- Leads hot air from an air-cooled laser straight to the fan in a cabinet's back wall, so that it doesn't warm the electronics beside it.
- Datum: the fan's inner face, on its axis.
- Fan: 120 mm square, with through-holes for M4 screws on a 105 mm square. Their nuts are tightened from the laser's side before the laser stands in front.
- Laser: its flat rear face is 73.9 mm from the datum, 130 mm high, with a 114 mm round outlet on the same axis. The two must not touch, as the fan vibrates.
- Air: about 225 m³/h, at up to 50 °C. The fan can build up 300 Pa at most.
- Yearly need: 500.

Air at 50 °C and a straight 74 mm run need only a box with one open end. I fold it from a single cross-shaped blank of 1.21 mm steel and zinc-plate it; a moulded duct would need a tool for no gain.

The base lies on the fan and shares its four screws, so the duct needs no fixings of its own. Its 114 mm hole matches the laser's outlet. There, 0.0625 m³/s through 0.0102 m² makes 6 m/s, or about 20 Pa of velocity pressure, small beside the fan's 300.

The walls stand 128 mm apart outside. That surrounds the outlet, stays within the laser's 130 mm height and leaves 10 mm from each screw's centre to the wall, room for a nut driver. They are 73 mm long and stop 0.9 mm short of the laser, so no vibration passes. This gap is about 5% of the outlet's area, a leak I accept. To close the corners, two of the walls widen from 122 to 128 mm, from 4 mm above the base upward, and cover the edges of the other two, which are 124.6 mm wide there. If they stayed at 122 mm, a slit 1.9 mm wide would stay open at each corner, and the four together would add another 5% to the leak. The slits that remain are 0.5 mm wide, room for folding, and add less than 2%.

CAD program (build123d, mm):

```python
"""Exhaust duct."""

from itertools import pairwise
from math import dist, radians, tan
from build123d import *

X, Y, Z = Vector(1, 0, 0), Vector(0, 1, 0), Vector(0, 0, 1)
CUT = Mode.SUBTRACT
HERE = [Location()]


def span(size, middle=0):
    return middle - size / 2, middle + size / 2


def grid(dx, dy, z=0, x=0):
    return [Pos(u, v, z) for u in span(dx, x) for v in span(dy)]


SKIN = 1.21
BACK = 1.9
FRAME = 2.28
DEPTH = 380
INSIDE_BACK = DEPTH - SKIN - BACK
BULKHEAD = 140
BEHIND = BULKHEAD + FRAME
ARRAY_X = 80
BASE_THICKNESS = 12.7
TOWER_X = (BEHIND + BASE_THICKNESS - ARRAY_X, 141)
LASER_X = (TOWER_X[0] + 10, TOWER_X[0] + 110)
EXHAUST_DEPTH = 38
FAN_HOLES = 105


def outline(points, grow=0):
    """A closed sketch; a third number rounds that corner."""
    with BuildSketch() as sketch:
        Polygon(*[p[:2] for p in points], align=None)
        for radius in {r for p in points for r in p[2:] if r}:
            fillet([v for v in sketch.vertices() for p in points if p[2:] == (radius,) and dist(p[:2], (v.X, v.Y)) < 1e-4], radius)
        if grow:
            offset(amount=grow, kind=Kind.INTERSECTION)
    return sketch.face()


def prism(axis, points, start, end, mode=Mode.ADD, taper=0, grow=0, radii=(0, 0)):
    """Extrudes an outline along x (y, z), y (x, z) or z (x, y); it narrows by the taper on the way, and the radii round its start and its end."""
    plane, way = {"x": (Plane.YZ, X), "y": (Plane.XZ, Y), "z": (Plane.XY, Z)}[axis]
    way, face = way * (1 if end > start else -1), Pos(way * start) * (plane * outline(points, grow))
    body = Solid.extrude(face, way * abs(end - start))
    if taper:
        body = body.draft(body.faces().sort_by(Axis((0, 0, 0), way))[1:-1], Plane(face.center(), z_dir=way), taper)
    for k, radius in zip((0, -1), radii):
        if radius:
            body = body.fillet(radius, body.faces().sort_by(Axis((0, 0, 0), way))[k].edges())
    add(body, mode=mode)


def block(xs, ys, zs, mode=Mode.ADD):
    with Locations((sum(xs) / 2, sum(ys) / 2, sum(zs) / 2)):
        Box(*[abs(b - a) for a, b in (xs, ys, zs)], mode=mode)


def rounds(places, d, zs, mode=Mode.ADD, taper=0):
    """A cylinder between two heights at each place; with a taper, d is its size at the top."""
    height = abs(zs[1] - zs[0])
    with Locations(*[p * Pos(0, 0, sum(zs) / 2) for p in places]):
        if taper:
            Cone(d / 2 + height * tan(radians(taper)), d / 2, height, mode=mode)
        else:
            Cylinder(d / 2, height, mode=mode)


def folded(axis, path, start, end, t, radius=0):
    """A bent sheet whose metal lies to the left of the path."""
    points, radius, near, far = [Vector(p) for p in path], radius or t, [], []
    left = [Z.cross(b - a).normalized() for a, b in pairwise(points)]
    for p, m, n in zip(points, [left[0], *left], [*left, left[-1]]):
        q, turn = p + (m + n) * t / (1 + m.dot(n)), round(m.cross(n).Z, 6)
        near.append((p.X, p.Y, turn and radius + t * (turn > 0)))
        far.append((q.X, q.Y, turn and radius + t * (turn < 0)))
    prism(axis, near + far[::-1], start, end)


length = round(INSIDE_BACK - EXHAUST_DEPTH - 1 - ARRAY_X - LASER_X[1])
with BuildPart() as p:
    for axis in "xy":
        folded(axis, [(-64, length), (-64, 0), (64, 0), (64, length)], *span(122), SKIN)
    for wall in (-64, 64 - SKIN):  # above the bends, one pair of walls covers the other's edges to close the corners
        block(span(124.6), (wall, wall + SKIN), (4, length))
        block((wall, wall + SKIN), span(128), (4, length))
    rounds(HERE, 114, (0, SKIN), CUT)
    rounds(grid(FAN_HOLES, FAN_HOLES), 4.5, (0, SKIN), CUT)

result = p.part
```
